Two G1/4 ports in a pump's iron casing, an upright one for venting and a horizontal one at the bottom for draining, each need a closure that fitters can open and shut many times with an ordinary spanner or a screwdriver. In each port 13 mm of thread starts at a flat seat 20 mm across, on which lies a copper sealing ring of 13.3 mm bore, 16 mm outside and 1.5 mm thickness. The closure holds clean water at 10 bar, with a 15 bar test, and is tightened with about 15 N m; at two per pump, 6,000 are needed a year.

Brass doesn't rust into an iron port, so the plug still opens after years in water. It is turned from hexagon bar, which supplies the 16 mm flats without milling. A slot 1.6 mm wide and 2 mm deep across the 5 mm head takes the screwdriver.

Under the head a 13.1 mm neck centres the copper ring. It is 1.2 mm long, shorter than the ring is thick, so it can't run onto the port's thread. An 11.2 mm relief follows, in which the threading tool runs out. The thread ends 12 mm under the head. That puts it 10.5 mm into the port, 2.5 mm short of the end of the port's thread, so the head always seats first.

Water pushes with only π/4 × 16² × 1.5 = 300 N. Tightening decides: 15 / (0.2 × 0.0132) = 5.7 kN, which over the relief's 98 mm² is 58 MPa, a modest pull for this brass.

The model, in OpenSCAD:

```openscad
// Plug. G1/4; its head bears on z = 0.

$fn = 96;

PLUG_D = 13.16;
PLUG_LONG = 12;
PLUG_AF = 16;
PLUG_HEAD = 5;
PLUG_SLOT = [1.6, 2];
PLUG_NECK = [13.1, 1.2];  // diameter and end; the neck centres the ring under the head
PLUG_RELIEF = [11.2, 3.9];
PLUG_CHAMFER = 1;
eps = 0.01;

// A chamfered head or nut blank on z = 0.
module hexagon(flats, high) {
    corner = flats * 0.58;
    edge = flats * 0.06;
    intersection() {
        translate([0, 0, -eps])
            linear_extrude(high + 2 * eps)
                circle(r = flats / 2 / cos(30), $fn = 6);
        rotate_extrude()
            polygon([
                [0, 0], [flats * 0.49, 0], [corner, edge],
                [corner, high - edge], [flats * 0.49, high], [0, high]
            ]);
    }
}

module shank() {
    rotate_extrude()
        polygon([
            [0, -PLUG_LONG],
            [PLUG_D / 2 - PLUG_CHAMFER, -PLUG_LONG],
            [PLUG_D / 2, -PLUG_LONG + PLUG_CHAMFER],
            [PLUG_D / 2, -PLUG_RELIEF[1]],
            [PLUG_RELIEF[0] / 2, -PLUG_RELIEF[1]],
            [PLUG_RELIEF[0] / 2, -PLUG_NECK[1]],
            [PLUG_NECK[0] / 2, -PLUG_NECK[1]],
            [PLUG_NECK[0] / 2, eps],
            [0, eps]
        ]);
}

difference() {
    union() {
        hexagon(PLUG_AF, PLUG_HEAD);
        shank();
    }
    translate([-PLUG_AF, -PLUG_SLOT[0] / 2, PLUG_HEAD - PLUG_SLOT[1]])
        cube([2 * PLUG_AF, PLUG_SLOT[0], PLUG_SLOT[1] + eps]);
}
```
